This closes the slide-in battery case of a toy quadcopter for good: no child should get at the pouch cell inside. We need 200,000 a year.

Heights are from the floor, y rearward from the craft's middle. The PC-ABS tray's rim is at 20.7. It is 22.9 mm wide from y -21.3 to 20.3, then 17.3 wide to y 32.4, with walls of 1.05 at the wide sides and 1.1 elsewhere. A 6 mm wide plug sits in the middle of the front wall, its top level with the rim. The cell's top is at 20.0 and may swell to 20.6.

Beside the narrow part, two spring arms with tops at 20.4 must move freely. In the craft, the case slides forward under ribs at 21.9.

For a joint that cannot be opened, I weld the lid on ultrasonically. That calls for the tray's own plastic, PC-ABS, and the part is moulded.

It is a flat plate, 1.0 thick, so its top lies at 21.7 and passes 0.2 under the ribs. It keeps the full 22.9 width to the rear end. There it covers the front of the spring arms and clears them by 0.3.

Small vee ridges, 0.4 wide and 0.3 high, follow the middle of the tray's walls, except round the corners and at the two short shoulders beside the narrow part. They melt first and make the weld, and they stop short of the plug, which the plate simply holds down. Tongues 0.6 deep locate the lid before welding: a frame in the tray's narrow rear pocket, and two short ribs inside the front corners. They have 0.1 of play. The two front ribs are only 2.5 long and stop at y -17.25, 0.75 ahead of the cell, which begins at y -16.5, so no hard edge presses on the pouch. At 3.5 long they would reach 0.25 over the cell, and their tips at 20.1 hang 0.5 below the height to which it may swell. The front corners are cut by 1 mm and the top edges by 0.4, so the case finds its way under the ribs.

CAD program (build123d, mm):

```python
"""Battery lid."""

import math
from build123d import *

WALL = 1.1
RIB = 1.1
SLIP = 0.1
ROOT_R = 0.5
CASE_W = 22.9
CASE_Z = (11.5, 21.7)
CASE_Y = (-21.3, 20.3)
CASE_TAIL_W = 17.3
CASE_END = 32.4
CASE_WALL, CASE_FLOOR, CASE_LEAD_IN, DIRECTOR_W, DIRECTOR_H = 1.05, 1, 1, 0.4, 0.3
LID_Z = CASE_Z[1] - CASE_FLOOR
PLUG_W = 6
UP = (Align.CENTER, Align.CENTER, Align.MIN)

(front, rear), half, tail = CASE_Y, CASE_W / 2, CASE_TAIL_W / 2
with BuildPart() as lid:
    with Locations((0, (front + CASE_END) / 2, LID_Z)):
        Box(CASE_W, CASE_END - front, CASE_FLOOR, align=UP)
    chamfer(lid.edges().filter_by(Axis.Z).group_by(Axis.Y)[0], CASE_LEAD_IN)
    chamfer(lid.edges().group_by(Axis.Z)[-1], 0.4)
    with BuildSketch(Plane.XY.offset(LID_Z)):  # tongues that locate it in the tray for welding
        with Locations((0, (rear + CASE_END - WALL) / 2)):
            RectangleRounded(2 * (tail - WALL - SLIP), CASE_END - WALL - rear - 2 * SLIP, ROOT_R)
            Rectangle(2 * (tail - WALL - SLIP - RIB), CASE_END - WALL - rear - 2 * SLIP - 2 * RIB, mode=Mode.SUBTRACT)
        with Locations((0, front + WALL + 1.7)), GridLocations(2 * (half - CASE_WALL - SLIP) - RIB, 1, 2, 1):  # these end ahead of the cell
            Rectangle(RIB, 2.5)
    extrude(amount=-0.6)
    side, nose, stern, corner = half - CASE_WALL / 2, front + WALL / 2, CASE_END - WALL / 2, CASE_LEAD_IN + 0.3
    rim = [((PLUG_W / 2, nose), (half - corner, nose)), ((side, front + corner), (side, rear - WALL)), ((tail - WALL / 2, rear), (tail - WALL / 2, stern - 0.4)), ((0, stern), (tail - WALL, stern))]
    for (x0, y0), (x1, y1) in rim:  # energy directors, drawn as moulded: they melt into the tray's rim
        for s in (1, -1):
            with BuildSketch(Plane((s * x0, y0, LID_Z), x_dir=(0, 0, -1), z_dir=(s * (x1 - x0), y1 - y0, 0))):
                Polygon((0, -DIRECTOR_W / 2), (DIRECTOR_H, 0), (0, DIRECTOR_W / 2), align=None)
            extrude(amount=math.hypot(x1 - x0, y1 - y0))

result = lid.part
```
